A medical robot's cart carries a long arm and needs dead weight close to the floor. This piece is that weight, and it hangs under the cart's floor. Datum: x from the cart's front, y from its middle, z from the ground.

- At least 30 kg.
- Hung from four 30 mm columns at x = 280 and 490, y = ±222, with M10 bolts from above. The columns' lower ends are at z = 80.
- Bumper lugs, M6 from above, at x = 140 and 370, y = ±230.
- Front castors swivel about x = 160, y = ±105; their wheels sweep a radius of 98 mm.
- Foot rods, 20 mm thick, at x = 88 and 564, y = ±220. The front pair is fitted from the side.
- Room: x = 12 to 554, y = ±246, z = 50 to 85.
- Wet floors; 50 a year.

The cheapest weight is plain steel plate, and the columns' ends put its top at z = 80. A 25 mm plate then leaves 55 mm to the ground. It fills the room nearly to its edges, 526 by 488 mm. After the cut-outs that gives 177,700 mm² × 25 mm × 7.85 g/cm³ = 35 kg.

One long slot clears both front castors. Its ends have a radius of 102.5 mm, about 4.5 mm more than the wheels sweep. Two 26 mm slots, open at the sides, let the front foot rods in; 20 mm of steel remain between them and the castor slot.

The outline is laser cut in S235. The M10 holes are tapped right through. The M6 holes are blind, with 12.5 mm of thread. Powder coat protects the plate from mopping.

The model, in CadQuery:

```python
"""Ballast."""

import cadquery as cq

CORNER = 36  # upright corners
LADDER_Y = 222  # the columns, to either side of the middle
BALLAST_Z, BALLAST_THICK, BALLAST_FROM, BALLAST_TO, PLATE_HALF = 55, 25, 22, 548, 244
COLUMN_X = (280, 490)
EAR_X = (140, 370)
EAR_Y = 230
FOOT_PLACES = ((88, 220), (564, 220))
FOOT_ROD = 20
CASTOR_PLACES = ((160, 105), (708, 204))
CASTOR_TRAIL = 35
WHEEL_D = 125
PITCH = {2: 0.4, 2.5: 0.45, 3: 0.5, 4: 0.7, 5: 0.8, 6: 1, 8: 1.25, 10: 1.5, 12: 1.75}


def tap(piece, places, m, depth, blind=False):
    core = round(m - PITCH[m] + 0.001, 2 if m < 3 else 1)
    piece = piece.pushPoints(places).hole(core, depth + 2 * PITCH[m] * blind)
    return piece.pushPoints(places).hole(m, depth)


def both_sides(places):
    return [(x, side * y) for x, y in places for side in (-1, 1)]


top = BALLAST_Z + BALLAST_THICK
swing = WHEEL_D / 2 + CASTOR_TRAIL + 5
plate = (
    cq.Workplane("XY", origin=((BALLAST_FROM + BALLAST_TO) / 2, 0, BALLAST_Z))
    .box(BALLAST_TO - BALLAST_FROM, 2 * PLATE_HALF, BALLAST_THICK, centered=(True, True, False))
    .edges("|Z")
    .fillet(CORNER)
    .faces(">Z")
    .workplane(origin=(0, 0, top))
    # the front castors swing in it
    .pushPoints([(CASTOR_PLACES[0][0], 0)])
    .slot2D(2 * CASTOR_PLACES[0][1] + 2 * swing, 2 * swing, 90)
    .cutThruAll()
    # the front feet go in from the side
    .pushPoints(both_sides([(FOOT_PLACES[0][0], PLATE_HALF)]))
    .slot2D(2 * (PLATE_HALF - FOOT_PLACES[0][1]) + FOOT_ROD + 6, FOOT_ROD + 6, 90)
    .cutThruAll()
)
plate = tap(plate, both_sides([(x, LADDER_Y) for x in COLUMN_X]), 10, BALLAST_THICK)
plate = tap(plate, both_sides([(x, EAR_Y) for x in EAR_X]), 6, BALLAST_THICK / 2, blind=True)

result = plate
```
